Each solenoid valve needs a flexible seal that shuts an orifice and keeps liquid from the plunger. Datum: the valve's axis on the block's face; z points to the plunger.

The orifice is 0.8 across, in a flush land 1.27 across; grooves round it reach radius 2.55. A retainer clamps the seal in a recess 9.2 across and 1.3 deep, with a 5.5 hole in its middle. A metal stem moves the seal: its head is 1.8 across from z = 0.6 to 1.0, its neck 1.2 across up to z = 1.5, where a collar 2.8 across begins. The spring presses with 1.6 N; the stroke is 0.4.

Liquids are acetonitrile, tetrahydrofuran, pyridine and acid, at 62 kPa and at most 80. Make 870 a year.

Plain FKM swells in these solvents, so the rubber is the perfluorinated grade, FFKM, of 70 Shore A. At 870 a year a small compression mould pays. The rubber is pressed round the stem's primed head, which needs no hole through the wetted side.

The poppet is 2 across, wider than the land, and stands 0.1 proud, so it meets the land before the web touches the face. A web 0.5 thick spans radius 1.4 to 2.9 and flexes through the stroke; 0.2 fillets ease its ends. Pressure lifts roughly the circle to the web's middle, 14.5 mm²: 1.16 N at 80 kPa, less than the spring's 1.6.

The bead, 1 wide and 1.6 high, is squeezed by 19% in the recess and seals outside the grooves. The rim is 8.8 across, where the flash can stay.

The model, in CadQuery:

```python
"""Diaphragm."""

import cadquery as cq

DIAPHRAGM_D, WEB_T, WEB_FILLET = 8.8, 0.5, 0.2
BEAD_R = (2.9, 3.9)
BEAD_H = 1.6
POPPET_R, POPPET_PROUD, BOSS_R, BOSS_H = 1, 0.1, 1.4, 1.5  # the land sinks into the poppet by as much as that stands proud
STEM_HEAD_D, STEM_HEAD_Z, STEM_NECK_D = 1.8, (0.6, 1), 1.2

rim, (inner, outer), (under, over) = DIAPHRAGM_D / 2, BEAD_R, STEM_HEAD_Z
diaphragm = (  # poppet, web, bead, and a boss that is moulded round the stem's head
    cq.Workplane("XZ")
    .polyline([
        (0, -POPPET_PROUD), (POPPET_R, -POPPET_PROUD), (BOSS_R, 0), (rim, 0), (rim, WEB_T), (outer, WEB_T), (outer, BEAD_H), (inner, BEAD_H),
        (inner, WEB_T), (BOSS_R, WEB_T), (BOSS_R, BOSS_H), (STEM_NECK_D / 2, BOSS_H), (STEM_NECK_D / 2, over), (STEM_HEAD_D / 2, over),
        (STEM_HEAD_D / 2, under), (0, under),
    ])
    .close()
    .revolve(360, (0, 0, 0), (0, 1, 0))
    .edges("%CIRCLE")
    .filter(lambda e: abs(e.Center().z - WEB_T) < 1e-4 and e.radius() < inner + 1e-4)
    .fillet(WEB_FILLET)
)

result = diaphragm
```
